This link rocks the rear leg of a toy ant from its crank and carries a wing on the way; 400,000 a year. It joins two parallel plastic pins of 3.8 mm, 18.4 mm apart. Between them another link and the leg's arm leave it a layer 1.8 mm thick; past the leg's pin there is more room. The wing is springy film, 0.3 mm thick, with a 3.2 mm hole and a round root of 4.7 mm radius about it. The hole sits 10.9 mm from the crank pin and 2.55 mm above the line of the pins, and the film stands square to the link, leaning 5 degrees. A child slides the wing in from the leg's end. It must then swivel by hand, stay where it is left, and not shake out.

Nearly everything here can be drawn as one flat outline, so I mould it 1.5 mm thick in acetal, parted at mid-thickness. Acetal also suits the rubbing eyes, which are 4.0 mm with small lead-ins.

For the wing I cut a wavy slot into the outline. On its lower side a bump, 2.7 mm long, stands up in the film's hole and keeps the wing from sliding out. Bump and link thickness together measure 3.1 mm corner to corner, so the 3.2 mm hole can turn round them. The slot ends 5.1 mm from the bump's middle, which clears the wing's root.

A finger forms the upper side. Its tip is moulded 0.25 mm too far into the film's path, so the film springs it open and is gripped. That friction holds the wing's angle. Shallow ramps lead the film in.

Past the finger, the rim of the leg's eye supports the film from below. Beyond the eye, a tail with a wider lug stands about 1.3 mm clear of the film, and backs it only when it is bent well down.

CAD program (CadQuery, mm):

```python
"""Wing link."""

import cadquery as cq

PLAY = 0.2  # on the diameter of a pin in a link's eye
WING_LINK = 18.4
LINK_T, LINK_W, EYE_D, EYE_LEAD = 1.5, 3.2, 6.1, 0.15
PIN_D = 3.8
FILM = 0.3
SLOT_END = 5.1
BUMP, BUMP_H, FILM_TILT, WING_BOW = (10.9, 2.55), 0.35, 5, 0.08
FINGER_SET = 0.25  # the finger's tip is moulded this much further into the film, and is sprung open by it


def link_bar(length):
    """A flat bar with an eye at each end."""
    base = cq.Workplane("XY", origin=(0, 0, -LINK_T / 2))
    bar = base.center(length / 2, 0).rect(length, LINK_W).extrude(LINK_T)
    for x in (0, length):
        bar = bar.union(cq.Workplane("XY", origin=(x, 0, -LINK_T / 2)).circle(EYE_D / 2).extrude(LINK_T))
    return bar.edges("|Z").filter(lambda e: abs(abs(e.Center().y) - LINK_W / 2) < 1e-6).fillet(2)


def eyes(length):
    """The two bores of a link, with a lead-in on each side."""
    r, t = (PIN_D + PLAY) / 2, LINK_T / 2
    bore = (
        cq.Workplane("XZ")
        .polyline([(0, -t), (r + EYE_LEAD, -t), (r, EYE_LEAD - t), (r, t - EYE_LEAD), (r + EYE_LEAD, t), (0, t)])
        .close()
        .revolve(360, (0, 0, 0), (0, 1, 0))
    )
    return bore.union(bore.translate((length, 0, 0)))


def make_wing_link():
    """The finger bows the film down on both sides of a bump, which stands in the wing's hole. No ramp that the film's edge meets is steeper than 27 degrees."""
    under, over = (WING_BOW - FILM) / 2, (FILM - WING_BOW) / 2
    tip = over - FINGER_SET

    def film_plate(points):
        """A plate of the link's thickness, drawn in the film's place."""
        return (
            cq.Workplane("XY", origin=(*BUMP, -LINK_T / 2))
            .transformed(rotate=(0, 0, FILM_TILT))
            .polyline(points)
            .close()
            .extrude(LINK_T)
        )

    finger = film_plate([
        (-9, -1), (-9, -2.4), (6, -2.4), (6, -1.2), (4.4, -1.2), (4.3, tip), (5.9, 0.65),
        (5.6, 2.4), (-0.8, 2.55), (-3.8, 1.8), (-7.2, 1.8),
    ])
    # the wavy slot
    slot = film_plate([
        (4.4, -1.2), (4.5, -1.2), (4.5, tip), (3.8, tip), (1.9, 1.45), (-1.2, 1.4), (-3.9, over),
        (-SLOT_END, over), (-SLOT_END, -1), (-2.7, -1.1), (-2.2, under), (-1.35, under),
        (-1.25, BUMP_H), (0.2, BUMP_H), (1.35, under), (2.1, under),
    ])
    # pointed tail
    tail = (
        cq.Workplane("XY", origin=(WING_LINK, 0, -LINK_T / 2))
        .polyline([(1.2, -2.7), (5.2, 1.3), (4.8, 2), (1.2, 2.2)])
        .close()
        .extrude(LINK_T)
    )
    # lug under the film
    lug = cq.Workplane("XY").box(1.6, 1, 2.8).translate((WING_LINK + 3.4, 1.5, 0))

    return (
        link_bar(WING_LINK)
        .union(finger)
        .cut(slot)
        .union(tail)
        .edges("|Z")
        .filter(lambda e: (4 < e.Center().x < BUMP[0] - 4.6 and e.Center().y > 0.5) or e.Center().y > 3.4)
        .fillet(0.35)
        .union(lug)
        .cut(eyes(WING_LINK))
    )


result = make_wing_link()
```
